Please design the heated barrel of a 75 mm film extruder. A nitrided screw, 74.8 mm over its flights, turns in it at 102 rpm. Melt: 200 bar, 200 °C. Distances are from the drive-end joint face; both screw circles straddle the vertical.

- At 0: feed housing, recess 110 x 5.2 mm, eight M12 on 160 mm. Its 75.3 mm bore has five even grooves, one on top, 8 wide and 3 deep, whose grip must fade gradually. Pull 88 kN, torque 1,609 N m.
- At 1,320: screen changer, 110 mm recess, eight M16 on 170 mm; a disc spring bears on the barrel 5 mm past the joint. Pull 190 kN.
- Five heater bands, bore 130, length 200, centred every 220 mm from 155.
- Two support screws from below at 1,185.
- Rear M8 probes at 485, 705, 925 and 1,149; 1/2-20 UNF melt ports at 1,235, rear and below.

120 a year.

Barrel and screw wear on each other, so this one is nitriding steel as well. It is gun-drilled and turned from bar, nitrided, and honed to 75 mm, which leaves the flights 0.1 mm a side.

The heater bands set the outside at 130 mm. With a wall of 27.5 mm, 200 bar gives 20 x (65² + 37.5²) / (65² - 37.5²) = 40 MPa at the bore, and perhaps three times that beside the melt ports.

The flanges are 190 x 27 and 210 x 30 mm. The 5 mm spigots have 0.12 mm of play, so they can be 90 K hotter than their recesses without jamming.

The housing's five grooves go on in the barrel, 10 mm wide so that a small error of angle leaves no step. They rise at 1.7 degrees and are gone after about 110 mm.

The probe holes end 7.5 mm from the melt.

The part in OpenSCAD (millimetres):

```openscad
// Barrel. X runs along its axis, with the drive-end joint face at 515; +Y is the rear, and +Z is up.

$fn = 96;
eps = 0.01;

CLEAR_12 = 13.5;
CLEAR_16 = 17.5;
HOT_PLAY = 0.12;  // of the spigots that warm up before their seats

BORE = 75;
BARREL_D = 130;
BARREL_X = [515, 1835];
SPIGOT = 110;
BARREL_REAR_SCREWS = [160, 8, 22.5];  // pitch circle, count, first angle
BARREL_FRONT_SCREWS = [170, 8, 22.5];
BARREL_FLANGES = [27, 30];
FEED_BORE = BORE + 0.3;
SPIGOT_LENGTH = 5;
PROBE_DEPTH = 20;
PORT_DEPTH = 20;
MELT_THREAD = 12.7;  // melt sensor port 1/2-20 UNF
MELT_SEAT = [11.4, 7.94];  // the two diameters of its 45 degree seat
LINER_GROOVES = [0 : 72 : 288];  // their turns from the top
LINER_GROOVE = [8, 3];  // width and depth
RUN_OUT_W = 10;  // the grooves go on in the barrel, and run out about 110 mm past the joint face
RUN_OUT_SLOPE = 1.7;
PROBES_X = [1000, 1440];
SENSOR_X = 1750;
LIMITERS_X = [1220, 1664];
RUN_OUT_LENGTH = 130;

start = BARREL_X[0];
end = BARREL_X[1];
r = BARREL_D / 2;
spigot = SPIGOT - HOT_PLAY;
rear = start + BARREL_FLANGES[0];
front = end - BARREL_FLANGES[1];
tail = start - SPIGOT_LENGTH;
tip = end + SPIGOT_LENGTH;
lead = 1;

function reversed(points) = [for (i = [len(points) - 1 : -1 : 0]) points[i]];

// A shoulder with a radius at its root and a broken edge; way is 1 where it rises along the shaft, -1 where it falls.
function shoulder(place, low, high, root, way) =
    let (points = [
        for (a = [0 : 10 : 90])
            [place - way * root * (1 - sin(a)), low + root * (1 - cos(a))],
        [place, high - 0.5],
        [place + 0.5 * way, high]
    ])
    way > 0 ? points : reversed(points);

// Revolves a profile of (place along X, radius).
module turned(profile)
    rotate([0, 90, 0])
        rotate_extrude($fn = 192)
            polygon([for (p = profile) [p[1], p[0]]]);

module screw_holes(d, span, screws)
    for (k = [0 : screws[1] - 1])
        rotate([screws[2] + 360 * k / screws[1], 0, 0])
            translate([span[0] - eps, screws[0] / 2, 0])
                rotate([0, 90, 0])
                    cylinder(d = d, h = span[1] - span[0] + 2 * eps);

// Sensor port, from the barrel's skin down to the bore.
module port()
    rotate_extrude()
        polygon([
            [0, eps],
            [MELT_THREAD / 2, eps],
            [MELT_THREAD / 2, -PORT_DEPTH],
            [MELT_SEAT[0] / 2, -PORT_DEPTH],
            [MELT_SEAT[1] / 2, (MELT_SEAT[1] - MELT_SEAT[0]) / 2 - PORT_DEPTH],
            [MELT_SEAT[1] / 2, -r],
            [0, -r]
        ]);

profile = concat(
    [[tail, BORE / 2 + lead], [tail, spigot / 2 - lead], [tail + lead, spigot / 2]],
    shoulder(start, spigot / 2, 190 / 2, 0.4, 1),
    shoulder(rear, r, 190 / 2, 3, -1),
    shoulder(front, r, 210 / 2, 3, 1),
    shoulder(end, spigot / 2, 210 / 2, 0.4, -1),
    [[tip - lead, spigot / 2], [tip, spigot / 2 - lead], [tip, BORE / 2 + lead]],
    [[tip - lead, BORE / 2], [tail + lead, BORE / 2]]
);

difference() {
    turned(profile);

    screw_holes(CLEAR_12, [start, rear], BARREL_REAR_SCREWS);

    for (turn = LINER_GROOVES)
        rotate([turn, 0, 0])
            translate([tail, 0, 0])
                rotate([0, RUN_OUT_SLOPE, 0])
                    translate([-3, -RUN_OUT_W / 2, 0])
                        cube([RUN_OUT_LENGTH + 3, RUN_OUT_W, FEED_BORE / 2 + LINER_GROOVE[1]]);

    screw_holes(CLEAR_16, [front, end], BARREL_FRONT_SCREWS);

    for (x = concat(PROBES_X, LIMITERS_X))
        translate([x, r - PROBE_DEPTH, 0])
            rotate([-90, 0, 0])
                cylinder(d = 8, h = PROBE_DEPTH + eps);

    // pressure sensor and rupture plug
    translate([SENSOR_X, r, 0])
        rotate([-90, 0, 0])
            port();
    translate([SENSOR_X, 0, -r])
        rotate([180, 0, 0])
            port();
}
```
